Each upper wishbone in a quad's front suspension has two legs, which run from the frame pivots to a block at the ball joint. This is one leg.

- Datum: the centre of the pivot eye, a steel sleeve 25 mm across whose axis runs fore and aft; x points outward.
- The leg leaves the eye along x. It ends on a flat face of the ball joint's block, 28 mm square and centred 170 mm out and 74 mm toward the wishbone's middle. The face's normal is turned 32° from x.
- The ball joint lies 245 mm out. In a hard bump the leg carries 1.3 kN upward from it.
- A flat damper seat rests on top of the leg and takes the damper's push 145 mm out.
- Sideways kerb loads add 1.4 kN lengthwise.
- Front and rear legs mirror each other; 160 are needed a year in all.

The greatest bending is at the damper seat: 1.3 kN acts 100 mm further out, so 130 N m. Round tube of 22 × 3 mm has a section modulus of 753 mm³, which gives 173 MPa. S355 carries that with a factor of two, and the lengthwise load adds 8 MPa.

One bend is enough. The tube leaves the eye straight, turns 32° on a 50 mm radius and meets the block's face squarely, so that end needs only a plain cut. The other end has a 25 mm fish mouth that lies round the eye. It starts 8 mm from the eye's axis, which leaves blunt tips to weld instead of thin points.

The leg lies in one plane. Turned over, it fits the other side of the wishbone, so one bending program makes all four.

CAD program (CadQuery, mm):

```python
"""Upper leg."""

import math
import cadquery as cq

TUBE = 30
HALF = TUBE / 2
RAIL_X = 90
LOW_Z = 215
MID_Z = 385
OUTER_X = RAIL_X + HALF
CLEVIS_RISE = 20
KINGPIN_LEAN = 10
ARM_X = OUTER_X + CLEVIS_RISE
ARM_Y = 91
BALL_X = 400
LEG_D, LEG_WALL, LEG_BEND, LEG_ANGLE = 22, 3, 50, 32
BLOCK_SEAT = (75, 17)
EYE_D = 25

angle = math.radians(LEG_ANGLE)
ball_x = BALL_X - (MID_Z - LOW_Z) * math.tan(math.radians(KINGPIN_LEAN))
end = (ball_x - BLOCK_SEAT[0] - ARM_X, BLOCK_SEAT[1] - ARM_Y)
corner_x = end[0] + end[1] / math.tan(angle)
tangent = LEG_BEND * math.tan(angle / 2)

# A tube's path, cut back at its start so that the notch leaves blunt tips.
start = 8
path = (
    cq.Workplane("XY")
    .moveTo(start, 0)
    .lineTo(corner_x - tangent, 0)
    .tangentArcPoint(
        (corner_x + tangent * math.cos(angle), -tangent * math.sin(angle)),
        relative=False,
    )
    .lineTo(*end)
)

leg = (
    cq.Workplane("YZ", origin=(start, 0, 0))
    .circle(LEG_D / 2)
    .circle(LEG_D / 2 - LEG_WALL)
    .sweep(path)
)

# The fish mouth where a tube meets another.
notch = cq.Workplane("XZ").circle(EYE_D / 2).extrude(1.5 * EYE_D, both=True)

result = leg.cut(notch)
```
